One servo works both elevators of our target drone. It hangs in the tail behind a frame, and your part carries it.

Datum: the servo's shaft, which lies crosswise; x forward, z up. The case reaches from x = -10 to 30 and is 20 mm high. Its lugs take 2.9 mm tapping screws at x = -15 and 35, z = ±5, and rest on your part's left face. The frame's rear face is at x = 160.7; it is 6 mm plywood and may be slotted. A spruce block is fixed to it from x = 130.7 to 160.7 and z = 12.7 to 112.7, and its right-hand face lies in the plane of the lugs. A 19 mm tube crosses the whole tail at x = 15.7, z = 47.7, so keep clear of it.

At stall the servo gives 6 N m on a 36 mm arm. Its pushrod runs back and up at 32 degrees, about 17 mm to the left of the lug plane. 200 a year.

The pushrod can pull with 6 N m / 36 mm = 167 N, some 160 mm behind the frame. I use a flat plate parallel to the linkage, so that this load bends it edgewise, where it is stiffest. The rod runs 21.5 mm from the plate's middle plane and so still twists it by about 3.6 N m, which is why it is 9 mm birch plywood and not thinner. The sheet is laser-cut in one pass with its window and pilot holes.

The plate is 44 mm high at the servo and grows to 100 mm at the frame, as the moment does. Its upper edge slopes from z = 22 to z = 70 and passes 16 mm under the cross tube.

At the front it is glued to the spruce block over 30 x 57 mm, and a tenon 30 mm high enters the frame, which sets the height and shares the load. The servo window has 0.2 mm of play all round. The 2.1 mm pilot holes let the tapping screws bite in the plywood.

The part in build123d (millimetres):

```python
"""Elevator bearer, drawn about the servo's shaft with x forward, y down and z to the left. The servo's lugs rest on the face at z = 9."""

from collections import namedtuple
from math import cos, radians, sin
from build123d import *

CUT = Mode.SUBTRACT
FORE = (1, 0, 0)
RIGHT = (0, -1, 0)
UP = (0, 0, 1)
DOWN = (0, 0, -1)
BOND = 0.1
PLAY = 0.2
PLY_THIN = 6
PLY = 9
PLY_THICK = 12
PILOT = 2.1  # for 2.9 tapping screws
Frame = namedtuple("Frame", "x t")
FIN_FRAME = Frame(505, PLY_THIN)
TENON = 30
TAIL_Z = 95
CLEAT = (30, 15, 100)
ELEVATOR_X = 268
ELEVATOR_LINK = 32
LINK = 90
SERVO_X = (-10, 30)
SERVO_HALF = 10
LUG_Z = -17
CRANK_Y = PLY_THICK / 2 + CLEAT[1] + 2 * BOND + LUG_Z  # the servo's bearer lies against a fin cleat
SERVO_SCREWS = [(x, y) for x in (-15, 35) for y in (-5, 5)]


def slab(sketch, start, end, plane=Plane.XY, mode=Mode.ADD):
    extrude(plane.offset(start) * sketch, end - start, dir=plane.z_dir, mode=mode)


def holes(d, places, mode=CUT):
    with Locations(*places):
        Circle(d / 2, mode=mode)


def patch(xs, ys, radius=0, mode=Mode.ADD):
    size = abs(xs[1] - xs[0]), abs(ys[1] - ys[0])
    with Locations((sum(xs) / 2, sum(ys) / 2)):
        RectangleRounded(*size, radius, mode=mode) if radius else Rectangle(*size, mode=mode)


def outline(points, mode=Mode.ADD):
    turning = sum(a[0] * b[1] - a[1] * b[0] for a, b in zip(points, [*points[1:], points[0]]))
    Polygon(*(points if turning > 0 else points[::-1]), align=None, mode=mode)


def about(middle, size):
    return middle - size / 2, middle + size / 2


def plate(sketch, thickness):
    with BuildPart() as part:
        slab(sketch, 0, thickness)
    return part.part


def place(origin, x_dir, z_dir):
    return Plane(origin, x_dir=x_dir, z_dir=z_dir).location


def point(where, x=0, y=0, z=0):
    return (where * Pos(x, y, z)).position


def heading(where, way):
    return point(where, *way) - where.position


def upright(y, x=0, z=0):
    """For a flat piece drawn in x and z, with its thickness running from y to the right."""
    return place((x, y, z), FORE, RIGHT)


def other(where, flat=0):
    """The same place on the right side; a flat piece of that thickness is turned over."""
    origin, x_dir, z_dir = (Vector(v.X, -v.Y, v.Z) for v in (point(where, z=flat), heading(where, FORE), heading(where, DOWN if flat else UP)))
    return place(origin, x_dir, z_dir)


ELEVATOR_CRANK = other(upright(CRANK_Y, ELEVATOR_X, TAIL_Z))
ELEVATOR_SERVO = ELEVATOR_CRANK * Pos(LINK * cos(radians(ELEVATOR_LINK)), LINK * sin(radians(ELEVATOR_LINK)))


def servo_window(pilot=PILOT):
    patch((SERVO_X[0] - PLAY, SERVO_X[1] + PLAY), about(0, 2 * (SERVO_HALF + PLAY)), mode=CUT)
    holes(pilot, SERVO_SCREWS)


reach = FIN_FRAME.x - ELEVATOR_SERVO.position.X
with BuildSketch() as bearer:
    outline([(-28, 22), (reach, 30), (reach, -70), (reach - CLEAT[0], -70), (30, -22), (-28, -22)])
    patch((reach, reach + FIN_FRAME.t), about(0, TENON))
    servo_window()

result = plate(bearer.sketch, PLY)
```
